Two of these, one on each side, carry a drawer in the base of a steel rack. The space is 110 mm high, between base rails below and a shelf above, both available for welding. Measure from the front end of the drawer's slide: M4 screws hold the slide at 37 and 261 mm, at mid-height. A rear panel's inner face lies at 535.5 mm; its M4 screws stand 13 mm outboard of the slide's mounting plane, 35 mm above and below mid-height. Outboard there is 22.5 mm of room. On left-hand sides a 4.8 mm cable must be tied 37 mm above mid-height, at 200 and 360 mm. The drawer weighs 15 kg loaded, and fully open its weight acts 68 mm ahead of the slide's front end. Make 480 a year.

Half the drawer is 74 N. With the slide out, the front screw carries 74 × 329/224 = 109 N down and the rear one 35 N up, which is little for 1.5 mm 304 sheet.

The part is a channel, laser cut and folded: a 110 mm web for the slide and 20 mm flanges that lie on the rails and under the shelf for welding. The flanges point outboard, so nothing stands in the drawer's way. At the rear the web turns into a 22 mm tab for the panel.

Threads would be too short in this sheet, so all screw holes are 5.4 mm for clinch nuts. Pairs of 8 × 3 mm slots leave a bar between them for a cable tie.

Slide and panel holes are symmetrical about mid-height. One part therefore serves both sides when rolled over, and on the left the slots come out at the top, where the cable runs.

The model, in FreeCAD:

```python
"""Bearer, drawn as on the right-hand side, with the cable slots at the bottom.

X = 0 is the slide's mounting plane, Y = 0 the middle of the rack's depth and Z = 0 mid-height.
The slide's front end lies at Y = -260, and Y runs to the rear.
"""

import FreeCAD as App
import Part
from FreeCAD import Vector

DEPTH = 560
TUBE = 38
TUBE_R = 3
FRAME_Z = 92
BASE_Z = FRAME_Z + TUBE
SHEET, BEND_R = 1.5, 3
CORNER = SHEET + BEND_R
DECK_Z = (280, 780, 1280)
EDGE = 40
CLINCH_HOLE = 5.4  # for M4 clinch nuts
FACE_Y = DEPTH / 2 - TUBE_R  # outer faces of fronts and back
INNER_Y = FACE_Y - SHEET
BASE_H = DECK_Z[0] - EDGE - BASE_Z
SEAM = 2
FLANGE = 20
RETURN = 15
BEARER_Y = RETURN + SEAM - FACE_Y  # front end of bearers and slides
FIXED_HOLES = (37, 261)
TIE_Y, TIE_Z = (100, -60), 37  # tie bars in the bearers
TAB, TAB_HOLES = 22, [(13, -35), (13, 35)]  # the bearers' rear tabs take the mains panel


def folded(points, direction, inside, outside):
    """Sheet with the given outline, extruded and rounded at its inside and outside corners."""
    sheet = Part.Face(Part.makePolygon(points + points[:1])).extrude(direction)
    for corners, radius in ((inside, BEND_R), (outside, CORNER)):
        middles = [corner + direction * 0.5 for corner in corners]
        edges = [e for e in sheet.Edges
                 if any(e.CenterOfMass.distanceToPoint(m) < 0.01 for m in middles)]
        sheet = sheet.makeFillet(radius, edges)
    return sheet


def channel(y, length, width, leg):
    """The web's outside lies on the YZ plane, and the legs rise from it."""
    z = width / 2
    outside = [Vector(0, y, -z), Vector(0, y, z)]
    inside = [Vector(SHEET, y, z - SHEET), Vector(SHEET, y, SHEET - z)]
    points = [Vector(leg, y, -z), *outside, Vector(leg, y, z),
              Vector(leg, y, z - SHEET), *inside, Vector(leg, y, SHEET - z)]
    return folded(points, Vector(0, length, 0), inside, outside)


def slot(y, z, length, width):
    """Slot along Y through the web."""
    r = width / 2
    a = length / 2 - r
    outline = Part.Wire([
        Part.LineSegment(Vector(0, y - a, z - r), Vector(0, y + a, z - r)).toShape(),
        Part.Arc(Vector(0, y + a, z - r), Vector(0, y + a + r, z), Vector(0, y + a, z + r)).toShape(),
        Part.LineSegment(Vector(0, y + a, z + r), Vector(0, y - a, z + r)).toShape(),
        Part.Arc(Vector(0, y - a, z + r), Vector(0, y - a - r, z), Vector(0, y - a, z - r)).toShape(),
    ])
    return Part.Face(outline).extrude(Vector(SHEET, 0, 0))


end = INNER_Y - CORNER - 0.5
bearer = channel(BEARER_Y, end - BEARER_Y, BASE_H, FLANGE)

tab_h = BASE_H - 2 * CORNER - 1
z = -tab_h / 2
inside = Vector(SHEET, INNER_Y - SHEET, z)
outside = Vector(0, INNER_Y, z)
tab = folded(
    [Vector(0, 0, z), outside, Vector(TAB, INNER_Y, z),
     Vector(TAB, INNER_Y - SHEET, z), inside, Vector(SHEET, 0, z)],
    Vector(0, 0, tab_h), [inside], [outside])
bearer = bearer.fuse(tab).removeSplitter()

holes = [Part.makeCylinder(CLINCH_HOLE / 2, 2 * CORNER, Vector(x, INNER_Y - CORNER, z), Vector(0, 1, 0))
         for x, z in TAB_HOLES]
holes += [Part.makeCylinder(CLINCH_HOLE / 2, SHEET, Vector(0, BEARER_Y + y, 0), Vector(1, 0, 0))
          for y in FIXED_HOLES]
holes += [slot(y, z - TIE_Z, 8, 3) for y in TIE_Y for z in (-4, 4)]
bearer = bearer.cut(holes)

result = bearer
Part.show(result)
```
